- Carries the bumper round the front of a mobile robot.
- Datum: centre of the base plate's underside; front is -y, heights downward.
- Base: M5 threads at (±100, -259), (±216, -215) and (±216, -135). Spacers hold this part 5 mm below.
- Bumper band: 3 mm thick, 16 mm high, its outside at x = ±243 and y = -287 with R55 corners, ending at y = -115. It is joined for good to this part's underside.
- Castors at (±171, -210): their screw heads reach x = ±207 and y = -241, 5.8 mm down. Their turning forks begin 11.5 mm down.
- Load: 180 N pushed against any point of the band, the most that the robot's tyres can grip on a level floor.
- Dusty floors, indoors. 20 a year.

The band needs a rim to sit on and the base offers six threads, all in one plane. A flat U does the job with no bends: 3.04 mm 5052 sheet, laser-cut, the same thickness as the band, so the two weld evenly.

Its outer edge follows the band, R55 corners included. The inner edge is set by the castors. Hung 5 mm down, the plate lies level with their screw heads, so the window is 415 mm wide and starts at y = -251. That clears the heads by 0.5 mm at the sides and 10 mm in front. The underside is 8 mm down, 3.5 mm above the turning forks.

This leaves arms 35.5 mm wide. The band hangs under the sheet, so a push on it acts up to 17.5 mm below the sheet's middle and bends the arms by up to 3.2 N m. If 40 mm of arm at one screw, less the hole, took all of that, it would see 59 MPa, and even annealed 5052 yields only at 65. Any one of the six screws could take the 180 N alone: prying over its spacer, 10 mm across, pulls it with 0.9 kN, and an M5 bears over 5 kN. The holes are 5.5 mm. The plate is left bare.

The part in CadQuery (millimetres):

```python
"""Bumper plate. Its underside lies on z = 0, 8.04 mm below the brief's datum, and z points up."""

import cadquery as cq

SHEET = 3.04
CLEAR = {3: 3.4, 4: 4.5, 5: 5.5, 6: 6.6}
LENGTH = 540
BUMPER_X, BUMPER_Y, BUMPER_END, BUMPER_R = 243, -287, -115, 55  # outside of the band
BUMPER_IN_X, BUMPER_IN_Y = 207.5, -251
BUMPER_HOLES = [(s * x, y) for s in (1, -1) for x, y in ((100, -259), (216, -215), (216, -135))]

outline = (
    cq.Workplane("XY")
    .center(0, (BUMPER_Y + BUMPER_END) / 2)
    .rect(2 * BUMPER_X, BUMPER_END - BUMPER_Y)
    .extrude(SHEET)
    .edges("|Z")
    .edges("<Y")
    .fillet(BUMPER_R)
)

opening = (
    cq.Workplane("XY")
    .center(0, BUMPER_IN_Y + LENGTH / 2)
    .rect(2 * BUMPER_IN_X, LENGTH)
    .extrude(SHEET)
    .edges("|Z")
    .fillet(10)
)

holes = cq.Workplane("XY").pushPoints(BUMPER_HOLES).circle(CLEAR[5] / 2).extrude(SHEET)

plate = outline.cut(opening).cut(holes)

result = plate
```
